Two ears carry the bucket of a toy excavator on its arm. Take the bucket pin as datum, with x forward along the bucket's mouth and y toward its closed side. The pin is 2 mm steel. A square tenon, 2.5 mm on a side, turns in each ear at (-2, 19.5) and pushes with up to 8.5 N. The bucket's rear plate, 2.5 mm thick, has its back face at x = 10 and runs from y = 0 to 21.5; it has a slot 5.4 x 2.7 mm, long side along y, centred at y = 5.5, and a 2.2 mm hole at y = 12 for a 2 x 8 mm tapping screw from inside the bucket. Together the ears turn the bucket with up to 0.32 N m. The kit goes together without glue, and 40,000 ears are needed a year.

The ear has two bearings and one foot, all in one plane, so it is laser cut from 2.5 mm plywood. The pin runs in a 2.2 mm hole and the tenon in 3.8 mm, which clears its 3.54 mm diagonal. Radii of 4.5 and 5 mm leave 3.4 and 3.1 mm of wood round them.

Turning the bucket tries to tilt the ear off the plate. It therefore stands on a long straight foot, from y = 2 to 21.5. When the tenon pushes, the foot's upper end bears on the plate and the screw at 12 holds the rest down, with an arm of 9.5 mm. That is 320/9.5 = 34 N, or 17 N for each ear's screw.

The screw bites in a slit 1.5 mm wide and 6 mm deep. A 5.5 mm tab, 0.1 mm tight in its slot, fixes the ear's height.

The model, in FreeCAD:

```python
"""Bucket ear."""

import math
import FreeCAD as App
import Part
from FreeCAD import Vector

T = 2.5                     # basswood plywood
LEAD_IN = 0.4               # on the corners of every tab
SHORT_TAB = 5.5
TENON_HOLE = 3.8            # a square tenon of T x T turns in it
PIN_HOLE = 2.2
SMALL_PILOT = 1.5
SLIT_L = 6
BACK_FACE, BACK_H = 10, 21.5                  # the face that the ears stand on
HORN, HORN_R, HEEL_R, HORN_WAIST_R = Vector(-2, 19.5, 0), 5, 4.5, 12
EAR_TAB_Y, EAR_SCREW_Y, EAR_HEEL_Y = 5.5, 12, 2


def polar(length, angle):
    a = math.radians(angle)
    return Vector(length * math.cos(a), length * math.sin(a), 0)


def heading(v):
    return math.degrees(math.atan2(v.y, v.x))


def meet(a, ra, b, rb):
    """The point ra from a and rb from b, on the left of the line from a to b."""
    d = (b - a).Length
    return a + polar(ra, heading(b - a) + math.degrees(math.acos((ra**2 + d**2 - rb**2) / (2 * ra * d))))


def arc(a, b, c):
    return Part.Arc(a, b, c).toShape()


def tangent_arc(start, end, tangent):
    """The arc from start to end that leaves start along the unit vector tangent."""
    chord = end - start
    half = heading(chord) - heading(tangent)
    half = math.radians((half + 180) % 360 - 180) / 2
    middle = start + polar(chord.Length / (2 * math.cos(half)), heading(tangent) + math.degrees(half))
    return arc(start, middle, end)


def tab(x, y, length):
    """The corners of a tab that stands out from x, centred on y, from low to high y."""
    low, high, tip = y - length / 2, y + length / 2, x + T
    return [
        Vector(x, low, 0),
        Vector(tip - LEAD_IN, low, 0),
        Vector(tip, low + LEAD_IN, 0),
        Vector(tip, high - LEAD_IN, 0),
        Vector(tip - LEAD_IN, high, 0),
        Vector(x, high, 0),
    ]


def waist(a, ra, b, rb, radius):
    """Three points of the hollow arc that joins two round ends, on the left from a to b."""
    centre = meet(a, ra + radius, b, rb + radius)
    start, end = [(p - centre).normalize() for p in (a, b)]
    return [centre + way * radius for way in (start, (start + end).normalize(), end)]


hollow = waist(Vector(0, 0, 0), HEEL_R, HORN, HORN_R, HORN_WAIST_R)
crest = HORN + polar(HORN_R, 110)
bottom = Vector(0, -HEEL_R, 0)
back_low = Vector(BACK_FACE, EAR_HEEL_Y, 0)
back_high = Vector(BACK_FACE, BACK_H, 0)

slit = [  # for a screw from inside the bucket
    Vector(BACK_FACE, EAR_SCREW_Y - SMALL_PILOT / 2, 0),
    Vector(BACK_FACE - SLIT_L, EAR_SCREW_Y - SMALL_PILOT / 2, 0),
    Vector(BACK_FACE - SLIT_L, EAR_SCREW_Y + SMALL_PILOT / 2, 0),
    Vector(BACK_FACE, EAR_SCREW_Y + SMALL_PILOT / 2, 0),
]
back = Part.makePolygon([back_low] + tab(BACK_FACE, EAR_TAB_Y, SHORT_TAB) + slit + [back_high])

outline = Part.Wire(
    [tangent_arc(bottom, back_low, Vector(1, 0, 0))]
    + back.Edges
    + [
        tangent_arc(crest, back_high, polar(1, 20)),
        arc(crest, HORN + polar(HORN_R, 180), hollow[2]),
        arc(*hollow[::-1]),
        arc(hollow[0], Vector(-HEEL_R, 0, 0), bottom),
    ]
)
ear = Part.Face(outline).extrude(Vector(0, 0, T))
ear = ear.cut(Part.makeCylinder(PIN_HOLE / 2, T))
ear = ear.cut(Part.makeCylinder(TENON_HOLE / 2, T, HORN))

result = ear
Part.show(result)
```
